This is the pole of a pneumatic tamper: it carries the hands, slides up and down by 119 mm, and is itself the air pipe at up to 6.9 bar. From its lower end, a nut with an M39 x 1.5 thread reaches in from 4 to 48 mm, a lock washer's tab needs a flat 21 mm from the axis, and a 37.4 mm bronze guide ring runs between 139 and 272 mm, with a 36 mm spring below it; at 680 mm a grip with a 48 mm long M39 x 1.5 spigot seats, and both threads have a 36 x 2.5 mm O-ring in their first 4 mm. Outside, a wiper and a handle clamp fit 45 mm; the end stop pulls on the lower thread with up to 35 kN (estimated) and the hands bend the tube with 174 N·m at the guide ring; it works outdoors in wet grit, and 400 are needed a year.

Drawn seamless S355 tube, 45 mm outside and 37 mm inside, comes close to the finished shape. Only its ends are turned, one flat is milled, part of the bore is honed, and the whole is blackened.

The threads set the wall. M39 leaves 3 mm, or 396 mm², so the end stop's 35 kN makes 88 MPa. Bending adds little elsewhere: 174,000 / 4,632 mm³ = 38 MPa.

Each end has a recess 40 mm wide and 5 mm deep, which squeezes its O-ring from 2.5 to 2.0 mm. The flat leaves 1 mm of wall over the lower recess; at 6.9 bar that sees 0.69 × 20 / 1 = 14 MPa.

The lower 275 mm is honed to 37.5 mm, which covers the guide ring's whole run. This is also the core diameter of the thread, so the hone passes through it and the ring runs in line with the nut.

The model, in OpenSCAD:

```openscad
// Handle tube.

$fn = 96;

eps = 0.01;

FINE = 1.5;  // pitch of the fine threads
TUBE_D = 45;
TUBE_BORE = 37;
TUBE_L = 680;
TUBE_THREAD = 39;  // M39 x 1.5
TUBE_THREAD_L = 52;
TUBE_CORE_L = 56;
HONED_D = TUBE_THREAD - FINE;  // the guide ring runs here, in line with the thread's core
HONED_L = 275;
TUBE_SEAL_D = 40;
TUBE_SEAL_L = 5;
TUBE_FLAT_R = 21;  // for the washer's tab
TUBE_FLAT_L = 8;
CHAMFER = 0.5;

// Profiles are lists of [diameter, z].
TUBE_OUTSIDE = [
    [TUBE_D - 2 * CHAMFER, 0],
    [TUBE_D, CHAMFER],
    [TUBE_D, TUBE_L - CHAMFER],
    [TUBE_D - 2 * CHAMFER, TUBE_L]
];

function tube_bore(thread) =
    let (core = thread - FINE) [
        [TUBE_SEAL_D + 2 * CHAMFER, 0],
        [TUBE_SEAL_D, CHAMFER],
        [TUBE_SEAL_D, TUBE_SEAL_L],
        [thread, TUBE_SEAL_L + (TUBE_SEAL_D - thread) / 2],
        [thread, TUBE_THREAD_L],
        [core, TUBE_THREAD_L + (thread - core) / 2],
        [core, TUBE_CORE_L],
        [TUBE_BORE, TUBE_CORE_L + 1]
    ];

end = tube_bore(TUBE_THREAD);
inside = concat(
    [for (p = end) [p[0], TUBE_L - p[1]]],
    [[TUBE_BORE, HONED_L], [HONED_D, HONED_L]],
    [for (i = [len(end) - 3 : -1 : 0]) end[i]]
);

module tube() {
    rotate_extrude()
        polygon([for (p = concat(TUBE_OUTSIDE, inside)) [p[0] / 2, p[1]]]);
}

module flat() {
    translate([TUBE_FLAT_R, -TUBE_D, -eps])
        cube([TUBE_D, 2 * TUBE_D, TUBE_FLAT_L + eps]);
}

difference() {
    tube();
    flat();
}
```
